Our vacuum pump drags gas down outside a spinning drum and then up inside it. This fixed part does the second half, and lets the gas fall through its middle to the outlet.

The drum turns at 24,000 rpm, anticlockwise from above. Zero is the underside of the outer aluminium sleeve. The drum's smooth bore is 136 mm from 10 to 120 mm, then narrows to 100 mm at 136 mm. In use the drum grows 0.12 mm more in radius than the fixed parts.

That sleeve, 164 mm outside, holds this part's foot in a recess 159 x 6 mm. No gas may leak back in from the outlet between them. Stray oil that collects under the drum must get out below.

In the middle stands a motor column, 94 mm thick, with a 119 mm foot up to 13.2 mm. Running, it sees 2.5 mbar and 100 °C at most. 300 a year are needed.

Gas dragged round by a smooth drum climbs if the wall facing it has a thread. The sleeve therefore carries 24 right-hand grooves with a 200 mm lead, which rise the way the drum turns. They are 3 mm deep over 105 mm of height, and open at both ends for cutting in the lathe.

The lands are 135.3 mm across, 0.35 mm from the drum at rest. The drum grows away from them.

The 124 mm bore leaves 2.65 mm of wall behind the grooves, and 2.5 mm round the column's foot for the gas. The top ends at 118 mm, 2 mm before the drum narrows, and gas turns over it there.

A 6 mm foot flange closes the recess. It is 0.09 mm oversize and pressed in; both parts are aluminium (this one 6061-T6), so heat does not loosen them. Three 3 mm pins stop it turning. A 1.5 mm hole drains the oil when the pump stands. In use a little outlet gas slips back up through it and can hold the oil: 2.5 mbar carries 29 mm of oil, and the drum runs only 4 mm above the foot. So the pump must be stopped now and then to drain.

The model, in CadQuery:

```python
"""Inner drag stator."""

from math import cos, radians, sin

import cadquery as cq

SHRINK = 0.09
EDGE = 0.5
DRUM_D = 150
DRUM_BORE = 136
INNER_GAP = 0.35
DRAG_D = 164
DRAG_STARTS, DRAG_LEAD, DRAG_WIDTH, DRAG_DEPTH, DRAG_RUN_OUT = 24, 200, 6, 3, 7
INNER_D, INNER_BORE, INNER_H, INNER_FOOT, INNER_FOOT_T, DRAG_PIN, DRAG_PIN_L, WEEP_D = DRUM_BORE - 2 * INNER_GAP, 124, 118, 159, 6, 3, 10, 1.5
INNER_ROOT = INNER_D - 2 * DRAG_DEPTH
WEEP = ((DRUM_D + DRUM_BORE) / 4, 0)


def polar(d, angle):
    return d / 2 * cos(radians(angle)), d / 2 * sin(radians(angle))


def drag_screw(core, d, land, height, hand, z):
    """A multi-start screw with square ribs, each land long along the axis; hand is 1 for right and -1 for left."""
    arc = 360 * land / DRAG_LEAD
    pitch = 360 / DRAG_STARTS
    section = cq.Workplane("XY", origin=(0, 0, z)).moveTo(*polar(core, 0))
    for i in range(DRAG_STARTS):
        a = i * pitch
        section = (
            section.lineTo(*polar(d, a))
            .threePointArc(polar(d, a + arc / 2), polar(d, a + arc))
            .lineTo(*polar(core, a + arc))
            .threePointArc(polar(core, a + (arc + pitch) / 2), polar(core, a + pitch))
        )
    return section.close().twistExtrude(height, hand * 360 * height / DRAG_LEAD)


def inner_sleeve():
    """Its foot closes the outer stator's skirt; the gas leaves over its top and down its bore"""
    bore = INNER_BORE / 2
    outside = (INNER_ROOT - EDGE) / 2
    foot = (INNER_FOOT + SHRINK) / 2
    sleeve = (
        cq.Workplane("XZ")
        .polyline([
            (bore + EDGE, 0),
            (foot, 0),
            (foot, INNER_FOOT_T - EDGE),
            (foot - EDGE, INNER_FOOT_T),
            (outside, INNER_FOOT_T),
            (outside, INNER_H),
            (bore, INNER_H),
            (bore, EDGE),
        ])
        .close()
        .revolve(360, (0, 0), (0, 1))
    )
    pin = (
        cq.Workplane("YZ", origin=(DRAG_D / 2, 0, INNER_FOOT_T / 2))
        .circle(DRAG_PIN / 2)
        .extrude(-(DRAG_PIN_L + 1))
    )
    for angle in (60, 180, 300):
        sleeve = sleeve.cut(pin.rotate((0, 0, 0), (0, 0, 1), angle))
    weep = cq.Workplane("XY").moveTo(*WEEP).circle(WEEP_D / 2).extrude(INNER_FOOT_T)
    return sleeve.cut(weep)


start = INNER_FOOT_T + DRAG_RUN_OUT
envelope = cq.Workplane("XY").circle(INNER_D / 2).circle(INNER_BORE / 2).extrude(INNER_H)

result = (
    drag_screw(INNER_ROOT, INNER_D + 2, DRAG_LEAD / DRAG_STARTS - DRAG_WIDTH, INNER_H - start, 1, start)
    .intersect(envelope)
    .union(inner_sleeve())
)
```
